We need one wheel centre for two places in a ball-throwing robot: the middle driving wheels, and the pair of wheels that throws the ball.

- **Shaft:** 5 mm hexagon, which drives the wheel and slides in by hand.
- **Tread:** a soft tread is moulded on afterwards and brings the wheel to 90 mm across. It needs at least 3 mm of depth everywhere and must not creep sideways.
- **Neighbours:** wheels, bearings and collars touch it at its ends. Wheels side by side sit at 15 mm pitch.
- **Screws:** teams bolt sprockets and plates to its face with M3 screws on a 16 mm circle.

As a driving wheel it passes up to 1.6 N m. As a throwing wheel it can reach 6,000 rpm, so it must be even all round. Each robot has four, which makes 12,000 a year.

A disc 81 mm across and 14 mm thick would sink and warp if it were moulded solid. I fill its face with 3.1 mm through holes on a triangular grid of 4.62 mm, which leaves walls of about 1.5 mm between them. The grid also puts six holes on the 16 mm circle, so M3 screws fit without a separate pattern. Six small cores thin the nylon round the hexagon. If all these holes were straight, the nylon would shrink onto some 250 core pins and stick in the mould. So they have 0.6° of draft from the middle toward both faces, as the bore has, which opens the 3.1 mm holes to 3.25 mm there and leaves walls of 1.4 mm.

The bore is 5.1 mm across flats at its middle and opens slightly toward both ends for the mould. A 10 mm boss, 15 mm long, takes the end contact and keeps neighbouring rims apart. At 1.6 N m each of the shaft's six corners at first presses on its flat in the bore with about 200 N, as its lever is only 1.35 mm. The draft puts that load on the middle of the bore first. Damp PA6 yields at about 45 MPa, so each corner beds in. The shaft then turns about 4° further, which shortens the lever to 0.9 mm and raises the load to some 300 N. That rests on about 6.6 mm², a strip 0.8 mm wide at the middle that narrows toward both ends of the bore. At that pressure the flats could carry about 1.8 N m, so the bore holds with little to spare, and the wheel keeps those 4° as extra play each way. The first mouldings should be loaded to 1.6 N m both ways, damp, before teams get them.

The rim leaves 4.5 mm for the tread, and a rib 1 mm high round its middle stops the tread from creeping. At 6,000 rpm the hoop stress in a plain nylon rim is under 1 MPa, so unfilled PA6 is enough.

CAD program (CadQuery, mm):

```python
"""Grip hub."""

import math
import cadquery as cq

RAIL = 15
PITCH = 8
CORED_BORE = 5.1
MOUTH_D = 6.5
DRAFT = 0.6
SPACER_D = 10
WHEEL_W = 15
RIM_R, GRIP_W, GRID_HOLE, GRID_R = 40.5, 14, 3.1, 38
GRID = PITCH / math.sqrt(3)
KEY_H, KEY_W = 1, 2  # the rib that keys a tread to its hub


def slope(height):
    """What a drafted wall loses over its height."""
    return height * math.tan(math.radians(DRAFT))


def revolved(points):
    """A closed outline of (radius, z) points, revolved about z."""
    return cq.Workplane("XZ").polyline(points).close().revolve(360, (0, 0), (0, 1))


def lead_in(z, way, d=MOUTH_D):
    """The chamfer at a bore's mouth on the plane z; way is the side on which the open air lies."""
    return cq.Workplane(obj=cq.Solid.makeCone(d / 2, d / 2 - 1, 1, cq.Vector(0, 0, z), cq.Vector(0, 0, -way)))


def cored_bore(low, high):
    """The hexagon bore of a moulding, drafted both ways from its waist and chamfered at the mouths."""
    waist_d = CORED_BORE / math.cos(math.pi / 6)
    end_d = (CORED_BORE + 2 * slope(RAIL)) / math.cos(math.pi / 6)
    return (
        cq.Workplane("XY", origin=(0, 0, -RAIL))
        .polygon(6, end_d)
        .workplane(offset=RAIL)
        .polygon(6, waist_d)
        .workplane(offset=RAIL)
        .polygon(6, end_d)
        .loft(ruled=True)
        .union(lead_in(low, -1))
        .union(lead_in(high, 1))
    )


def cored_hole(d):
    """A round hole of a moulding, drafted both ways from its middle."""
    end = d / 2 + slope(WHEEL_W)
    return revolved([(0, -WHEEL_W), (end, -WHEEL_W), (d / 2, 0), (end, WHEEL_W), (0, WHEEL_W)])


def hole_grid(reach):
    """The triangular grid of screw holes in a wheel's face."""
    n = int(reach / GRID) + 4
    spots = [((i + k / 2) * GRID, k * GRID * math.sqrt(3) / 2) for i in range(-2 * n, 2 * n) for k in range(-n, n + 1)]
    return [p for p in spots if 1.5 * GRID < math.hypot(*p) < reach]


def keyed_rim(r, width):
    """The face that a tread is moulded onto, from its lower edge to its upper."""
    half = [(r - 2 * slope(width / 2), width / 2), (r, KEY_W / 2), (r + KEY_H, KEY_W / 2 - 0.3)]
    return [(x, -z) for x, z in half] + half[::-1]


hole, core = cored_hole(GRID_HOLE).val(), cored_hole(1.2).val()
holes = cq.Workplane("XY").pushPoints(hole_grid(GRID_R)).eachpoint(lambda loc: hole.moved(loc))
cores = cq.Workplane("XY").polarArray(GRID, 0, 360, 6).eachpoint(lambda loc: core.moved(loc))

hub = (
    revolved([(0, -GRIP_W / 2), *keyed_rim(RIM_R, GRIP_W), (0, GRIP_W / 2)])
    .union(cq.Workplane("XY").cylinder(WHEEL_W, SPACER_D / 2))
    .cut(holes)
    .cut(cores)  # cores round the hexagon
    .cut(cored_bore(-WHEEL_W / 2, WHEEL_W / 2))
)

result = hub
```
